- Closes the round opening in a robot's link arm through which the elbow reducer's screws are reached.
- Seat: a flat machined rim, 167.5 mm outside, round an opening of 138 mm.
- The rim has six M5 threads, evenly spaced on a 150 mm circle.
- It carries no load beyond knocks and coolant spray with brass chips.
- It comes off only for service.
- The arm's cable harness, 24 mm thick, crosses in front of it, about 60 mm off in the pose drawn, and moves as the elbow bends.
- 800 a year.

This is a lid on a flat rim, so a flat disc is enough. I laser cut it from 2 mm S235 sheet and powder coat it against coolant. A moulded or pressed lid would need a tool and gain nothing on a flat seat.

The disc is 164 mm across, just under 2 mm inside the rim all round, so its edge doesn't stand out and catch. It overlaps the opening by 13 mm, which gives sealant a broad face.

The harness is another reason for a flat lid, since the disc stands only 2 mm off the rim. I break its cut edges before coating, so that they can't cut the harness if it touches. The 60 mm hold for the pose drawn only; how near the harness comes to the disc and its screw heads must still be tried on the arm, over the elbow's whole swing.

Six holes of 5.5 mm match the threads and leave 4.25 mm of metal to the edge. Their clearance takes up the tolerance of the circle, so the disc fits in any of six positions.

The model, in build123d:

```python
"""Elbow cover."""

import math
from collections import namedtuple
from build123d import *

def polar(radius, angle):
    return radius * math.cos(math.radians(angle)), radius * math.sin(math.radians(angle))


def steps(count, start=0):
    return tuple(start + 360 * k / count for k in range(count))


def around(at, circle):
    """The places of a bolt circle, given as (diameter, angles)."""
    return [at * Pos(*polar(circle[0] / 2, angle)) for angle in circle[1]]


LINK = 650
LEAN, DIP = 19, 13  # degrees, from the robot's drawn pose; they don't shape this disc
Cyclo = namedtuple("Cyclo", "flange thick body spigot length out pins pin throw crank module teeth case_circle case_screw out_circle out_screw bore tapped pin_start cord")
CARRIER_ANGLES = (*range(40, 141, 20), *range(220, 321, 20))
CYCLO_3 = Cyclo(186, 16, 160, 13, 56, 132, 66, 5, 1, 34, 1, 51, (174, steps(16, 11.25)), 6, (108, CARRIER_ANGLES), 8, 26, False, DIP - LEAN, 1.5)
Hub = namedtuple("Hub", "z front radius back back_radius pocket circle gear")
ELBOW_HUB = Hub(LINK, 52, 101, 148, 83, 66, (150, steps(6)), CYCLO_3)
HUB_COVER_THICK = 2
hub = ELBOW_HUB

with BuildPart() as cover:
    with BuildSketch():
        Circle(hub.back_radius - 1)
        with Locations(around(Location(), hub.circle)):
            Circle(5.5 / 2, mode=Mode.SUBTRACT)
    extrude(amount=HUB_COVER_THICK)

result = cover.part
```
